- Shields a brush motor and its chain case from spray and knocks, behind the brush frame. 200 a year.
- Datum: the motor's axis where it meets the frame's end plate; x forward, z up, y inward along the motor.
- Motor: 45 mm across, 150 mm long. It slides 4 mm back and 0.5 mm forward to tighten a chain.
- Its cable plug: 21 mm across, from y 152 to 197. It moves with the motor.
- Frame rail: its rear face is at x 26, from z −17 to +20, with an M4 thread at y 180, z 12.5. On top of it lie the end plate's flange, up to z 23.5 as far as y 20, and from there on the edge of the brush's hood, up to z 22. The cover must clear both.
- Chain case: outside the end plate, from y −3.5 to −40. Its flat top is at z 30 and its back, at x −29, is open and must be closed. M4 thread in the top at x −20, y −26.
- The cover must lift off with the plug in place, and water must run out.

A lid with three folded sides, open below, sheds water and lifts straight off. It is 1.5 mm 5052, laser-cut, folded, welded where the rear and end walls meet, and painted.

The top lies level with the chain case, 7.5 mm above the motor. A narrow tongue runs on over the case to the first screw. Beside the tongue the top runs on to y −9, so that it laps the case by 5.5 mm. A top that ends at y −2 there stops 1.5 mm short of the case, and water drips onto the end plate through a slit 38 mm long. The rear wall is full height and continues past the end plate, so the same sheet closes the case's open back. It leaves about 2 mm behind the motor when that is slid fully back.

The inner end wall stands where the plug passes. A notch 28 mm wide, open at the bottom, lets the cover rise off the plug. It is centred on the motor's travel, so at either end of it 1.2 mm remains beside the plug.

From that wall a tab, 14 mm wide, folds onto the rail for the second screw. Its hole is 5.5 mm for M4, which takes up folding errors. A 7.5 mm lip stiffens the front edge. It starts at y −2, as a lip that starts only at y 21, past the end plate's flange, lets spray in above the flange, through an opening 6.5 mm high. As far as y 21 it is 6 mm deep, which clears the flange by 0.5 mm, as the rest clears the hood. Between the lip's end and the chain case 1.5 mm stays open for folding errors, under the lap.

The part in CadQuery (millimetres):

```python
"""Motor cover."""

import math
import cadquery as cq

SKIN, SHEET, PLATE = 1.5, 2, 3  # the brake bends them to an inner radius of one thickness
SEAM = 0.2  # gap in a folded corner that is welded
CLEAR = {3: 3.4, 4: 4.5, 5: 5.5, 6: 6.6}  # ISO 273
BRUSH_DROP = 1.5
FRAME_U = 88
END_Y = 602
END_LIP_Y = 582
CHAIN_PITCH = 9.525
CHAIN_SPAN = 12
MOTOR_U = -CHAIN_SPAN * CHAIN_PITCH
MOTOR_SHIFT = (-4, 0.5)
CASE_R = 28.5
CASE_REAR = -143
POST_L = 35
CASE_Y = END_Y + PLATE + POST_L
SHROUD_U, SHROUD_Y, SHROUD_TONGUE = -86.5, -435.5, -126
SHROUD_LIP, SHROUD_SCREW = 7.5, (-134, -628)
SHROUD_TAB, SHROUD_TAB_W, SHROUD_NOTCH = (-422, 11), 14, 28  # the tab's screw lies above the motor's plug


def flange(plane, origin, center, u, v, leg):
    """The section of a bend about center that goes on with a flat of length leg. It starts on the v side of center, and turns to the u side."""
    x, y = center
    r0, r1, k = SKIN, 2 * SKIN, math.sqrt(0.5)
    return (
        cq.Workplane(plane, origin=origin)
        .moveTo(x, y + v * r0)
        .lineTo(x, y + v * r1)
        .threePointArc((x + u * k * r1, y + v * k * r1), (x + u * r1, y))
        .lineTo(x + u * r1, y - v * leg)
        .lineTo(x + u * r0, y - v * leg)
        .lineTo(x + u * r0, y)
        .threePointArc((x + u * k * r0, y + v * k * r0), (x, y + v * r0))
        .close()
    )


def make_motor_cover():
    """The origin is the middle of the brush frame: the brief's datum lies at (-114.3, -602, -1.5), and the axes run alike. The tongue lies on the chain case, and a tab on the rear rail."""
    rear, front, inner, outer = CASE_REAR + SKIN, SHROUD_U - SKIN, SHROUD_Y - SKIN, -CASE_Y - SHEET
    wall, leg = -FRAME_U - 2 * SKIN, 2 * CASE_R - SKIN
    lap = -END_Y - 9  # beside the tongue, the top laps the chain case by 5.5 mm
    start, step, lip = -END_Y - 2, 1 - END_LIP_Y, SHROUD_LIP - SKIN
    low = lip - (PLATE - SKIN)  # as far as step, the lip clears the end plate's flange, which is thicker than the hood
    fold = CASE_R - SKIN  # height of the bends' axes

    top = (
        cq.Workplane("XY", origin=(0, 0, CASE_R))
        .polyline([(rear, outer), (SHROUD_TONGUE, outer), (SHROUD_TONGUE, lap), (front, lap), (front, inner), (rear, inner)])
        .close()
        .extrude(SKIN)
    )

    # rear wall, which runs on past its bend to cover the end wall's edge
    rear_wall = flange("XZ", (0, inner, 0), (rear, fold), -1, 1, leg).extrude(inner - outer)
    rear_edge = cq.Workplane("XY", origin=(CASE_REAR - SKIN, inner, fold - leg)).box(SKIN, 2 * SKIN, leg, centered=False)

    # front lip
    front_lip = flange("XZ", (0, inner, 0), (front, fold), 1, 1, lip).extrude(inner - start)
    relief = cq.Workplane("XY", origin=(front, start, fold - lip - 1)).box(4 * SKIN, step - start, lip - low + 1, centered=False)
    front_lip = front_lip.cut(relief)

    # end wall, which runs on past its bend as far as the seam
    end_wall = flange("YZ", (rear, 0, 0), (inner, fold), 1, 1, leg).extrude(wall - rear)
    end_edge = cq.Workplane("XY", origin=(CASE_REAR + SEAM, SHROUD_Y, fold - leg)).box(SKIN - SEAM, SKIN, leg, centered=False)

    tab = flange("XY", (0, 0, SHROUD_TAB[1] - SHROUD_TAB_W / 2), (wall, SHROUD_Y + 2 * SKIN), 1, -1, 17).extrude(SHROUD_TAB_W)

    cover = top.union(rear_wall).union(rear_edge).union(front_lip).union(end_wall).union(end_edge).union(tab)

    screw = cq.Workplane("XY", origin=(0, 0, CASE_R)).pushPoints([SHROUD_SCREW]).circle(CLEAR[4] / 2).extrude(SKIN, both=True)
    notch = (  # so that it lifts off the motor's plug
        cq.Workplane("XZ", origin=(0, SHROUD_Y, 0))
        .center(MOTOR_U + sum(MOTOR_SHIFT) / 2, -BRUSH_DROP - CASE_R)
        .slot2D(2 * CASE_R + SHROUD_NOTCH, SHROUD_NOTCH, 90)
        .extrude(-SKIN)
    )
    tab_screw = cq.Workplane("YZ", origin=(-FRAME_U, 0, 0)).pushPoints([SHROUD_TAB]).circle(CLEAR[5] / 2).extrude(SKIN, both=True)
    return cover.cut(screw).cut(notch).cut(tab_screw)


result = make_motor_cover()
```
